Each side of a door's window has a rectangular rim that presses a pane through a foam gasket. This part is one upright of that rim; four go into a door, so 3,200 are needed a year.

- Rim outside: 300 x 400 mm. The cross pieces have the same section and meet the uprights at the corners.
- Pane: 296 x 396 mm, centred in the rim. Its edge should be covered by 10 to 15 mm.
- Gasket: 13 mm wide; its face lies 19.8 mm inside the door's skin.
- A flat border, 1.9 mm thick outside or 3 mm inside the building, lies on the skin round the rim. The rim stands a little above it.
- Corners must look closed and shed rain.
- Hands and sleeves brush past it.

The rim has to bridge from the gasket to just above the border, about 25 mm, and cover the glass by 10 to 15 mm. Stock box tube of 15.9 x 25.4 mm does both without any folding. Its 25.4 mm depth ends 5.6 mm above the skin, so it stands 3.7 mm above the outer border and 2.6 mm above the inner one. Its width, less the 2 mm between rim and pane, covers 13.9 mm of glass and all of the gasket.

I saw it from S235 tube with a 1.5 mm wall, 400 mm along the outer side, with a 45 degree mitre at each end. Mitres close the hollow ends against each other; square cuts would leave open tube at the corners. The joints are welded and then powder coated.

The tube's 3 mm corner radius leaves no sharp edge along the sides of the rim. It does not round the rim's four outer corners, where the mitred sides meet in a square point above the border. These points must be ground to a radius of about 2 mm after welding and before coating, or they can catch a sleeve or scratch a hand. The section is symmetrical, so one part serves left and right, inside and outside.

The model, in FreeCAD:

```python
"""Long bead. Box tube along z, mitred toward +x."""

import FreeCAD as App
import Part
from FreeCAD import Vector

RIM_H = 400
BEAD_W, BEAD_DEPTH, BEAD_WALL, BEAD_R = 15.875, 25.4, 1.5, 3
length = RIM_H


def rounded_bar(w, d, h, r):
    bar = Part.makeBox(w, d, h, Vector(-w / 2, -d / 2, -h / 2))
    upright = [e for e in bar.Edges if abs(e.tangentAt(e.FirstParameter).z) > 0.9]
    return bar.makeFillet(r, upright)


# tube, overlong at both ends for the mitres
tube_l = length + 2 * BEAD_W
bore = rounded_bar(
    BEAD_W - 2 * BEAD_WALL, BEAD_DEPTH - 2 * BEAD_WALL, tube_l, BEAD_R - BEAD_WALL
)
tube = rounded_bar(BEAD_W, BEAD_DEPTH, tube_l, BEAD_R).cut(bore)

# 45 degree mitres, full length on the -x side
long_z = (length + BEAD_W) / 2
short_z = (length - 3 * BEAD_W) / 2
profile = Part.makePolygon([
    Vector(-BEAD_W, -BEAD_DEPTH, -long_z),
    Vector(BEAD_W, -BEAD_DEPTH, -short_z),
    Vector(BEAD_W, -BEAD_DEPTH, short_z),
    Vector(-BEAD_W, -BEAD_DEPTH, long_z),
    Vector(-BEAD_W, -BEAD_DEPTH, -long_z),
])
mitre = Part.Face(profile).extrude(Vector(0, 2 * BEAD_DEPTH, 0))

result = tube.common(mitre)
Part.show(result)
```
